- Encloses a gimbal axis. Datum: the rim that meets the cover, z = 0; the inside lies toward −z. In mm.
- Cover: spigot 49.95 across, 1.2 high; four M3 screws at radius 28.
- Stator: 50 across, z = −5 to −19, bonded. Windings: 46.8 across, z = −1 to −23. Peak torque 0.7 N m. One housing holds a plain ring instead, 44 across.
- Rear bearing 17 x 26 x 5, z = −24 to −29. It must slide lengthwise; a wave washer behind it, 1.2 high, pushes with at least 40 N. Cables leave through the shaft.
- Motor leads come out sideways at z = −3.5 through a grommet for a 4.5 hole.
- In one place, posts leave 69 across; a plate begins at z = −28 with a 31 hole, and another part's face is at z = −31.
- Dust. 600 a year.

Stator and rear bearing must share one axis, or the magnet gap is uneven. So every inner step gets smaller from the mouth inward, and a lathe bores them all in one clamping. 6061 aluminium also carries heat away from the bonded stator.

The 50.05 mm bore ends in a shoulder at z = −19, which sets the stator's depth. Behind it the bore narrows to 48 mm, 0.6 mm clear of the windings all round. The bearing's seat is 26.02 mm, a sliding fit, and a 0.8 mm lip behind it holds the wave washer. The lip's 22 mm opening lets the cables out.

Outside, 62 mm leaves 1.5 mm on both sides of the M3 threads. The body is 26 mm long and clears the plate; only a 30 mm boss goes into its hole and ends at z = −31.

Screw holes and the 4.5 mm lead hole are drilled afterwards.

The model, in OpenSCAD:

```openscad
// Motor housing.

$fn = 96;
eps = 0.01;

PITCH = 0.5;  // M3
LEAD_IN = 0.4;

// Motor
od = 50;
stack = 14;
length = 22;
rim = 1.6;
housing = 62;

// Rear bearing
bearing_od = 26;
bearing_width = 5;

SEAT_FIT = 0.02;
END_WALL = 2;
BOSS_D = 30;
BOSS_H = 5;
HOUSING_EDGE = 4.5;
WAVE_H = 1.2;
LIP = END_WALL + BOSS_H - bearing_width - WAVE_H;
LEAD_Z = -3.5;
LEAD_HOLE = 4.5;
HOUSING_THREAD = 7.5;
DIAGONALS = [45, 135, 225, 315];

// Of the housing's bore: the windings and 1 mm at each end.
depth = length + 2;

r = housing / 2;
end = -depth - END_WALL;

// Points on an arc from angle a to angle b.
function arc(centre, radius, a, b, steps = 24) =
    [for (i = [0:steps])
        let (t = a + (b - a) * i / steps)
        centre + radius * [cos(t), sin(t)]];

// Radius and height of the housing's inside, from its mouth to the cable hole.
function housing_profile() =
    let (
        r = od / 2 + 0.025,
        floor_z = -depth,
        seat = -(depth + stack) / 2,
        back = floor_z - END_WALL - BOSS_H,
        bearing = (bearing_od + SEAT_FIT) / 2
    )
    [
        [r + LEAD_IN, 0],
        [r, -LEAD_IN],
        [r, seat],
        [r - rim + 0.6, seat],
        [r - rim + 0.6, floor_z],
        [bearing + LEAD_IN, floor_z],
        [bearing, floor_z - LEAD_IN],
        [bearing, back + LIP],
        [bearing_od / 2 - 2, back + LIP],
        [bearing_od / 2 - 2, back]
    ];

// A hole that starts at the origin and runs down.
module hole(d, depth) {
    translate([0, 0, -depth])
        cylinder(d = d, h = depth + eps);
}

// Blind thread, drilled three pitches deeper.
module tapped(m, depth) {
    hole(m, depth);
    hole(m - PITCH, depth + 3 * PITCH);
}

module wall() {
    polygon(concat(
        housing_profile(),
        [
            [BOSS_D / 2 - 0.5, end - BOSS_H],
            [BOSS_D / 2, end - BOSS_H + 0.5],
            [BOSS_D / 2, end]
        ],
        arc([r - HOUSING_EDGE, end + HOUSING_EDGE], HOUSING_EDGE, -90, 0),
        [
            [r, -0.5],
            [r - 0.5, 0]
        ]
    ));
}

difference() {
    rotate_extrude($fn = 240)
        wall();

    for (a = DIAGONALS)
        rotate([0, 0, a])
            translate([(housing + od) / 4, 0, 0])
                tapped(3, HOUSING_THREAD);

    translate([0, 0, LEAD_Z])
        rotate([0, 90, 0])
            cylinder(d = LEAD_HOLE, h = r + 1);
}
```
